- Job: the lower of two cross members that tie a plate arm, carrying two screwdriving units, to a machine's column.
- Column: front face of 4 mm mild steel, 150 mm wide, flat except for the bends at its two edges, of 8 mm outside radius. Measure across it from its middle.
- Arm: a 10 mm mild steel plate, square to that face, with its near side 132 mm from the middle, so 57 mm past the column's edge.
- Another part stands 41 mm in front of the column's face.
- Load at the arm: 295 N upward and 430 N square to the column's face. The upward load also brings 39 N m of bending, which falls to 22 N m at the column's edge.
- Workshop air with swarf; the joint is never taken apart.
- 60 a year.

The member crosses a 57 mm gap and is loaded in two directions, so a closed square section suits it better than a flat bar. I take standard 35 × 35 × 3 tube in S235, which welds to both neighbours and leaves 6 mm to the part in front.

At the column's edge the moments are 22 N m upright and 430 N × 57 mm = 25 N m sideways. Together they give 47,000 / 3,780 mm³, about 12 MPa, so stiffness and weld length matter more than strength.

The tube is 172 mm long. It starts 40 mm on the near side of the column's middle and so reaches over 115 mm of the column's face, 107 mm of it flat, which gives long welds. Both ends are sawn square: one butts against the arm plate and the other takes a plastic plug. There are no holes. It is powder coated with the welded frame.

The model, in FreeCAD:

```python
"""Lower arm tube, drawn from its own corner: x = 0 is the column's face, y = 0 the near end, 40 mm before the column's middle, and z = 0 the underside."""

import FreeCAD as App
import Part
from FreeCAD import Vector

Y = Vector(0, 1, 0)
TUBE_SIZE, TUBE_WALL = 35, 3
ARM_TUBES = {"lower": (-40, 290), "upper": (20, 520)}  # near end, underside
ARM_Y = (132, 142)


def oblong_bar(u0, u1, v0, v1, r, length):
    """A bar along y from y = 0, with its four long edges rounded."""
    bar = Part.makeBox(u1 - u0, length, v1 - v0, Vector(u0, 0, v0))
    long_edges = [e for e in bar.Edges if abs(e.tangentAt(e.FirstParameter).dot(Y)) > 0.99]
    return bar.makeFillet(r, long_edges)


def make_arm_tube(which):
    length = ARM_Y[0] - ARM_TUBES[which][0]
    outside = oblong_bar(0, TUBE_SIZE, 0, TUBE_SIZE, 4, length)
    inside = oblong_bar(TUBE_WALL, TUBE_SIZE - TUBE_WALL, TUBE_WALL, TUBE_SIZE - TUBE_WALL, 4 - TUBE_WALL, length)
    return outside.cut(inside)


result = make_arm_tube("lower")
Part.show(result)
```
